This rail section turns half a circle about a vertical axis at its middle, with a picker shuttle on it that weighs 9 N and pulls across it with up to 28 N, and at each end of the turn lines up with a fixed rail whose square end stands 97.6 mm from that axis. From the axis and the rail's underside: V-shoes run on 90 degree edges with apexes 12 mm up and 32.6 mm apart; a 6 mm rack sits 10.8 mm up, held from below by M2.5 screws at ±70.7 mm and a 3 mm dowel at -55 mm. From below it also takes a 19 mm hub, 6 mm deep, with a way through its middle for the pivot's screw, its 10 mm washer and a screwdriver, a drive wheel's M3 screws at ±35.5 mm and 4 mm pegs at ±22 mm, and 8 x 3 mm buttons at ±84 mm. Yearly need: 4,000, for dry indoor use.

Length and end shape come from the joint. I want a gap of only 0.4 mm, so the rail reaches 97.2 mm each way. Cut square, its guide corners would swing at √(97.2² + 16²) = 98.5 mm and hit the fixed end at 97.6 mm. The ends are therefore milled back by 1.4 mm at 13 mm from the centre line and by 5 mm at 17 mm. The farthest point then swings at 97.3 mm.

The section is a solid bar 15 mm high with V-edges, extruded in 6063-T6 and sawn. There are no legs, as the hub carries it. All holes are drilled and bored from below in one set-up. The V-edges and the rack's seat are milled standing on the underside, so their height matches any fixed rail made the same way. A 10.5 mm hole above the hub lets the pivot's 10 mm washer, its screw and a screwdriver through before the rack goes on.

CAD program (build123d, mm):

```python
"""Turning rail. The turning axis is x = y = 0; z counts from the floor under the robot, so the rail's underside lies at z = 24.7."""

import math
from build123d import *

Z = Vector(0, 0, 1)
ADD, CUT = Mode.ADD, Mode.SUBTRACT
FOOTED = (Align.CENTER, Align.CENTER, Align.MIN)
DOWEL = (3, 10)
RAIL_TOP = 39.7
RAIL_UNDER = 24.7
V_Z, V_TIP, V_HALF = 36.7, 16.3, 3  # the 90 degree guide edges: height, apex, half height
HEAD_HALF = 11.3
TROUGH_HALF, TROUGH_Z, GROOVE_HALF = 6.3, 37.8, 3.1
RACK_MODULE = 1
RACK_Z = 35.5
RACK_PITCH = math.pi * RACK_MODULE
JOINT_GAP = 0.4
TURN_HALF = 31 * RACK_PITCH - JOINT_GAP / 2  # both ends of the turning rack fall in a tooth gap
RAIL_NOSE = [(17, 5), (13, 1.4), (4, 0)]  # x and set-back of the turning rail's ends
TURN_RACK_SCREWS = [side * 22.5 * RACK_PITCH for side in (-1, 1)]
TURN_RACK_DOWEL = -17.5 * RACK_PITCH
RACK_SEAT_Z = 27
RACK_SEAT_D = 5.5
PEDESTAL_SCREW = 35.5
PEDESTAL_PEG = 22
HUB_D = 19
HUB_IN = 6
PEG_HOLE, PIVOT_ACCESS, WHEEL_THREAD = (4, 4), 10.5, (6.5, 8)  # under the turning rail
DETENT_R = 84
BUTTON = (8, 3)


def rod(at, along, d, length, taper=0, mode=ADD):
    """A round boss or hole from a point; taper narrows it toward its end."""
    with Locations(Plane(at, z_dir=along)):
        if taper:
            Cone(d / 2, d / 2 - length * math.tan(math.radians(taper)), length, align=FOOTED, mode=mode)
        else:
            Cylinder(d / 2, length, align=FOOTED, mode=mode)


def drilled(at, along, d, depth):
    """A blind hole with the point of a 118 degree drill."""
    rod(at, along, d, depth, mode=CUT)
    with Locations(Plane(Vector(at) + along * depth, z_dir=along)):
        Cone(d / 2, 0, 0.3 * d, align=FOOTED, mode=CUT)


def tapped(at, along, d, pitch, thread, depth):
    drilled(at, along, d - pitch, depth)
    rod(at, along, d, thread, mode=CUT)


def prism(plane, points, amount, taper=0, radius=0, mode=ADD):
    """An outline drawn on a plane and extruded; taper draws it in toward its end."""
    with BuildSketch(plane, mode=Mode.PRIVATE) as outline:
        Polygon(*points, align=None)
        if radius:
            fillet(outline.vertices(), radius)
    extrude(outline.sketch, amount=abs(amount), dir=plane.z_dir * math.copysign(1, amount), taper=taper, mode=mode)


def level(z):
    return Plane.XY.offset(z)


def side_view(y):
    """Draws in x and z; extrudes toward -y."""
    return Plane.XZ.offset(-y)


RAIL_HEAD = [(GROOVE_HALF, RACK_Z), (GROOVE_HALF, TROUGH_Z), (TROUGH_HALF, TROUGH_Z), (TROUGH_HALF, RAIL_TOP), (V_TIP - V_HALF, RAIL_TOP), (V_TIP - 0.3, V_Z + 0.3),
             (V_TIP - 0.3, V_Z - 0.3), (V_TIP - V_HALF, V_Z - V_HALF), (HEAD_HALF, V_Z - V_HALF), (HEAD_HALF, RAIL_UNDER)]


def both_sides(half):
    return half + [(-x, z) for x, z in half[::-1]]


def rack_screw_hole(y, under):
    rod((0, y, under), Z, RACK_SEAT_D, RACK_SEAT_Z - under, mode=CUT)
    rod((0, y, under), Z, 2.9, RAIL_TOP - under, mode=CUT)


nose = [(x, TURN_HALF - back) for x, back in RAIL_NOSE]
nose += [(-x, y) for x, y in nose[::-1]]
with BuildPart() as rail:
    prism(side_view(TURN_HALF), both_sides(RAIL_HEAD), 2 * TURN_HALF)
    prism(level(RAIL_UNDER), nose + [(-x, -y) for x, y in nose], RAIL_TOP - RAIL_UNDER, mode=Mode.INTERSECT)
    for y in TURN_RACK_SCREWS:
        rack_screw_hole(y, RAIL_UNDER)
    rod((0, TURN_RACK_DOWEL, RAIL_UNDER), Z, DOWEL[0], RACK_Z - RAIL_UNDER, mode=CUT)
    rod((0, 0, RAIL_UNDER), Z, HUB_D, HUB_IN, mode=CUT)
    rod((0, 0, RAIL_UNDER), Z, PIVOT_ACCESS, TROUGH_Z - RAIL_UNDER, mode=CUT)
    for end in (-1, 1):
        tapped((0, end * PEDESTAL_SCREW, RAIL_UNDER), Z, 3, 0.5, *WHEEL_THREAD)
        drilled((0, end * PEDESTAL_PEG, RAIL_UNDER), Z, *PEG_HOLE)
        rod((0, end * DETENT_R, RAIL_UNDER), Z, *BUTTON, mode=CUT)

result = rail.part
```
